The load stabs that our breaker plugs into need a frame behind the cell's rear wall. 400 a year.

The wall is the datum plane. It takes six M8 bolts in two columns 352 apart, at -50, -13 and +24 along each column from the frame's middle. A moulded base carrying three copper stabs sits on the frame, 56 off the wall, on four M8 bolts at ±62 across and ±55 along. The stabs reach back through the frame toward the wall. They are 50.8 wide at 88.9 pitch across, and lie between -3.2 and +9.5 along.

Keep 8 mm of air to them. They carry 600 A AC a phase. Plugging in pushes the base away from the wall with 600 N. The cell is 420 wide, and the fitter needs some adjustment along the columns.

One sheet bent to a hat section does the whole job: feet on the wall, two legs, and a top 56 high for the base. It is 3 mm mild steel, laser cut, 380 wide over the feet and 128 long, then zinc plated.

The stabs pass through one window, 60 x 248. Three separate holes would put a closed steel ring round each phase and heat it, while one opening round all three phases doesn't. A window 244.6 long would leave 8 mm beside the outer stabs, but only while they stand dead centre. The M8 bolts have up to 0.5 of play in the frame's 9 mm holes and as much in the base's, and the stabs up to 0.5 more in the base, so the air could shrink to about 6.5 mm. At 248 there is 9.7 with the stabs centred, and 8.2 at worst.

The window leaves a strip 34 wide on each side, and these carry the 600 N. With the legs taken as rigid, the stress at the window's ends is about 115 MPa, about half of yield.

The six foot holes are slots, 14 long by 9 wide, so the frame can shift about 3 either way along the columns before the bolts are tightened.

CAD program (CadQuery, mm):

```python
"""Stab stand. Its feet lie on the cell's rear wall at z = 0, and z runs away from the wall. x runs along the bolt columns and y across them, both from the frame's middle."""

import cadquery as cq

SIDES = (-1, 1)
PITCH = 88.9
SHEET = 3
STAND_L = 128
STAND_W = 290
STAND_H = 56
STAND_FOOT = 45
STAND_SLOT_X = (-50, -13, 24)
STAB_W = 50.8
STAB_AIR = 9.7  # beside the outer stabs: the 8 they need, 1.5 for play in the bolts and the base, and 0.2 over
LOAD_FEET = [(x, y) for x in (-55, 55) for y in (-62, 62)]


def at_corner(*corners):
    """Picks the edges along x that run through these (y, z) corners, on both sides."""
    def picked(edge):
        c = edge.Center()
        return any(abs(abs(c.y) - y) < 0.01 and abs(c.z - z) < 0.01 for y, z in corners)
    return picked


def windows(width, height, centres, radius, start, end):
    """Cutters with rounded corners, from one height to another."""
    return (
        cq.Workplane("XY", origin=(0, 0, start))
        .pushPoints(centres)
        .rect(width, height)
        .extrude(end - start)
        .edges("|Z")
        .fillet(radius)
    )


outside, toe = STAND_W / 2, STAND_W / 2 + STAND_FOOT
inside, under = outside - SHEET, STAND_H - SHEET

# The section of bent sheet; the inner radius is one thickness
part = (
    cq.Workplane("YZ")
    .polyline([
        (-toe, 0), (-inside, 0), (-inside, under), (inside, under), (inside, 0), (toe, 0),
        (toe, SHEET), (outside, SHEET), (outside, STAND_H),
        (-outside, STAND_H), (-outside, SHEET), (-toe, SHEET),
    ])
    .close()
    .extrude(STAND_L / 2, both=True)
)
part = part.edges("|X").filter(at_corner((inside, 0), (outside, STAND_H))).fillet(2 * SHEET)
part = part.edges("|X").filter(at_corner((outside, SHEET), (inside, under))).fillet(SHEET)

part = part.cut(windows(60, 2 * PITCH + STAB_W + 2 * STAB_AIR, [(0, 0)], 5, 10, STAND_H))
part = part.cut(windows(14, 9, [(x, s * (toe - 14)) for x in STAND_SLOT_X for s in SIDES], 4, 0, SHEET))
part = part.cut(cq.Workplane("XY").pushPoints(LOAD_FEET).circle(9 / 2).extrude(STAND_H))

result = part
```
